Wanted: the end plate of a spring balancer on a robot arm, 3,000 a year.

Four nested springs push outward on its inner face. At full stroke they give 13.1, 8.3, 5.3 and 3.5 kN at mean radii of 112, 87.5, 67.5 and 51 mm. The plate closes a cast can whose end is 278 mm square with 74 mm corner radii. The can has four M16 threads at (±102.5, ±102.5) from the rod's axis, behind a 12 mm spacer of the same outline.

On the axis, a steel sleeve 50.07 mm in diameter is pressed into the plate to guide the pull rod. It goes in from the plate's inner face, since its 58 mm shoulder stays inside the can. It must stay square to the plate. At the shortest stroke a nut on the rod comes to 26 mm from the plate's inner face. The balancer hangs in the open, in dust and weld spatter, and works whenever the shoulder moves.

Together the springs push with 30.3 kN, so each M16 carries 7.6 kN. The question is how thick the plate must be to span from the springs to the screws.

Cut across the middle, half the plate carries 15.2 kN × 102.5 mm from the screws, less 872 N m from the springs, or about 685 N m. At 20 mm thick, with the bore taken out, the section is 228 × 20 mm and sees 45 MPa. Mild steel S235 is ample. The nut still clears the outer face by 6 mm.

The outline follows the can's end and is plasma cut. The sleeve's seat is then bored to 50 mm through the full thickness. That gives a 0.07 mm press fit over about 19 mm of length to keep the sleeve square. A 1 mm chamfer on the inner face leads it in. On the outer face, with the counterbores, the chamfer would do nothing for a sleeve that comes from inside.

The screw holes are 17.5 mm, counterbored 26 mm wide and 8 mm deep, which leaves 12 mm under the heads. The plate is tumbled and painted.

The model, in FreeCAD:

```python
"""Balancer plate."""

import math
import FreeCAD as App
import Part
from FreeCAD import Vector

CLEAR = {4: 4.5, 5: 5.5, 6: 6.6, 8: 9, 10: 11, 12: 13.5, 16: 17.5, 20: 22}


def polar(r, angle):
    return r * math.cos(math.radians(angle)), r * math.sin(math.radians(angle))


def ring(d, count, start=0.0):
    """Points evenly spaced on a circle."""
    return [polar(d / 2, start + 360 * k / count) for k in range(count)]


CAN_R = 137
CAN_CORNER = 74
CAN_PLATE = 20
CAN_SQUARE = 2 * CAN_R + 4

GUIDE_D = 50
GUIDE_LEAD = 1
SINK_D, SINK_DEPTH = 26, 8

plate = Part.makeBox(CAN_SQUARE, CAN_SQUARE, CAN_PLATE, Vector(-CAN_SQUARE / 2, -CAN_SQUARE / 2, 0))
plate = plate.makeFillet(CAN_CORNER, [e for e in plate.Edges if e.BoundBox.ZLength > CAN_PLATE / 2])

# the sleeve comes from the inner face, z = 0
plate = plate.cut(Part.makeCylinder(GUIDE_D / 2, CAN_PLATE + 2, Vector(0, 0, -1)))
plate = plate.cut(Part.makeCone(GUIDE_D / 2 + GUIDE_LEAD, GUIDE_D / 2, GUIDE_LEAD))

for x, y in ring(290, 4, 45):
    plate = plate.cut(Part.makeCylinder(CLEAR[16] / 2, CAN_PLATE + 2, Vector(x, y, -1)))
    plate = plate.cut(Part.makeCylinder(SINK_D / 2, SINK_DEPTH + 1, Vector(x, y, CAN_PLATE - SINK_DEPTH)))

result = plate.removeSplitter()
Part.show(result)
```
